A hand-turned tool hangs under a horizontal foot plate and is held at its angle by a disc brake. Please design the piece that carries the caliper; we build 30 machines a year.

Datum is the middle of the foot plate's end face. The foot plate is aluminium, 20 thick and 160 wide, with two M8 threads in that face, 30 to each side. The caliper hangs below the foot plate with its mounting face flush with the end face. It has four M6 threads, 28 to each side, at 35 and 90 below the datum. Its mounting face extends 42 to each side and down to about 105.

The brake holds 60 N m, which is 640 N sideways at the pads, 126 in from the mounting face and 62 below the datum. The caliper must come off without disturbing the swivel's bearings.

Both mounting faces lie in one plane, so a flat plate across them is enough, with no bend or weld. It is laser-cut from 8 mm 6061, drilled and anodised.

The plate is 90 wide and 117 high. It covers the caliper's face to its lower edge and stands 2 mm above the foot plate. Two 9 mm holes take the M8 screws and four 6.6 mm holes the M6, all driven from outside, so the caliper comes away with its plate.

The brake force acts well in from the plate and twists it about the vertical: 640 N x 0.126 m = 80 N m. In a strip 90 wide and 8 thick that makes 3 x 80 000 / (90 x 64) = 42 MPa of shear, which 6061-T6 takes with room to spare. The same twist pulls one M8 screw with 80 / 0.06 = 1.3 kN, a small part of its clamping force.

CAD program (FreeCAD, mm):

```python
"""Brake plate."""

import FreeCAD as App
import Part
from FreeCAD import Vector

CLEAR = {4: 4.5, 5: 5.5, 6: 6.6, 8: 9, 10: 11, 12: 13.5, 20: 22}
SLIDE_Z = 1465
FOOT_PLATE_T = 20
BRAKE_PLATE_T, BRAKE_SCREWS, CALIPER_SCREWS = 8, (-30, 30), [(x, y) for x in (-28, 28) for y in (1365, 1420)]


def grid(xs, ys):
    return [(x, y) for x in xs for y in ys]


def panel(x0, x1, y0, y1, t, r=0):
    box = Part.makeBox(x1 - x0, y1 - y0, t, Vector(x0, y0, 0))
    if not r:
        return box
    corners = [e for e in box.Edges if e.BoundBox.ZLength > t / 2]
    return box.makeFillet(r, corners)


def holes(d, points, t):
    return [Part.makeCylinder(d / 2, t + 2, Vector(x, y, -1)) for x, y in points]


middle = SLIDE_Z - FOOT_PLATE_T / 2
plate = panel(-45, 45, 1350 - middle, FOOT_PLATE_T / 2 + 2, BRAKE_PLATE_T, 4)
plate = plate.cut(holes(CLEAR[8], grid(BRAKE_SCREWS, [0]), BRAKE_PLATE_T))
plate = plate.cut(holes(CLEAR[6], [(x, z - middle) for x, z in CALIPER_SCREWS], BRAKE_PLATE_T))

result = plate
Part.show(result)
```
